Inside a plasma chamber, this carrier joins one lift rod to a quartz tripod that raises a wafer by 20 mm; tripod, pins and wafer weigh about 85 g, and 60 carriers are needed a year. From the wafer's centre, the 10 mm rod stands at x 124, y 124 mm and ends in two flats 7 mm apart, 2 mm long and facing along x, with an M4 thread, while the tripod's legs, 12 mm wide and 3 mm thick, end at radius 119 mm at 90°, 230° and 310°, their undersides 1.5 mm above the rod's end face. A fixed ring of 216 mm outside diameter stands within, lamps shine up through it, a loading arm's end comes in to radius 128 mm along +x, the chamber's corner lies at radius 191 mm beyond the rod, its floor is 6.5 mm below the rod's lowered end, and atomic oxygen fills the space.

A metal carrier in the lamps' light would shade the wafer, so this one is a hoop outside it. A 224 mm bore clears the fixed ring by 4 mm. The 252 mm outside leaves 2 mm to the loading arm.

Its outline is laser-cut from 5 mm 6061-T6; the pockets, the slot and the countersink are then milled. It stays bare, since aluminium's own oxide withstands atomic oxygen, while a hard-anodised coat of 0.05 mm would grow 0.025 mm on each wall of the rod's slot and take up all its play. A 30 mm wide lug reaches the rod and ends at radius 186 mm, 5 mm short of the corner.

Three pockets 12.4 mm wide and 2 mm deep hold the legs with 0.2 mm of play each side, so the tripod can't turn and needs no screws in brittle quartz. Below, a slot 7.05 mm wide and 1.5 mm deep fits the rod's flats and stops the hoop from turning. A countersunk M4 screw holds it flush.

Hoop and load weigh about 0.25 kg. Hung 175 mm from the rod, they bend the lug with 0.4 N m, under 10 MPa.

The model, in CadQuery:

```python
"""Chamber spider. The origin is on the wafer's axis, at the hoop's underside; z points up."""

import math
import cadquery as cq

CLEAR = {3: 3.4, 4: 4.5, 5: 5.5, 6: 6.6, 8: 9}

SPIDER_T = 5
PIN_ANGLES = (90, 230, 310)
TENON_W = 7
TENON_SEAT = 1.5
CHAMBER_ROD = (124, 124)
HOOP_D = 252
HOOP_BORE = 224
TRIPOD_R = 119
TRIPOD_W = 12
TRIPOD_SEAT = 2
TRIPOD_CORNER_R = 4


def block(length, width, w0, w1, r, angle):
    """A bar from the axis out at the given angle, with corners of radius r, from w0 to w1."""
    return (
        cq.Workplane("XY", origin=(0, 0, w0))
        .box(length, width, w1 - w0, centered=(False, True, False))
        .edges("|Z")
        .fillet(r)
        .rotate((0, 0, 0), (0, 0, 1), angle)
    )


def countersunk(body, size, top, at):
    """Clearance holes down from the face at top, countersunk for ISO 10642."""
    return (
        body.copyWorkplane(cq.Workplane("XY", origin=(0, 0, top)))
        .pushPoints(at)
        .cskHole(CLEAR[size], 2 * 1.12 * size, 90, depth=top)
    )


def rod_seat(body, rod):
    tenon = (
        cq.Workplane("XY")
        .box(TENON_W + 0.05, 14, TENON_SEAT, centered=(True, True, False))
        .edges("|Z")
        .fillet(3)
        .translate((*rod, 0))
    )
    return countersunk(body.cut(tenon), 4, SPIDER_T, [rod])


x, y = CHAMBER_ROD
spider = (
    cq.Workplane("XY")
    .circle(HOOP_D / 2)
    .extrude(SPIDER_T)
    .union(block(math.hypot(x, y) + 11, 30, 0, SPIDER_T, 14, math.degrees(math.atan2(y, x))))
    .cut(cq.Workplane("XY").circle(HOOP_BORE / 2).extrude(SPIDER_T))
)
for angle in PIN_ANGLES:
    spider = spider.cut(
        block(TRIPOD_R + 0.4, TRIPOD_W + 0.4, SPIDER_T - TRIPOD_SEAT, SPIDER_T, TRIPOD_CORNER_R, angle)
    )

result = rod_seat(spider, CHAMBER_ROD)
```
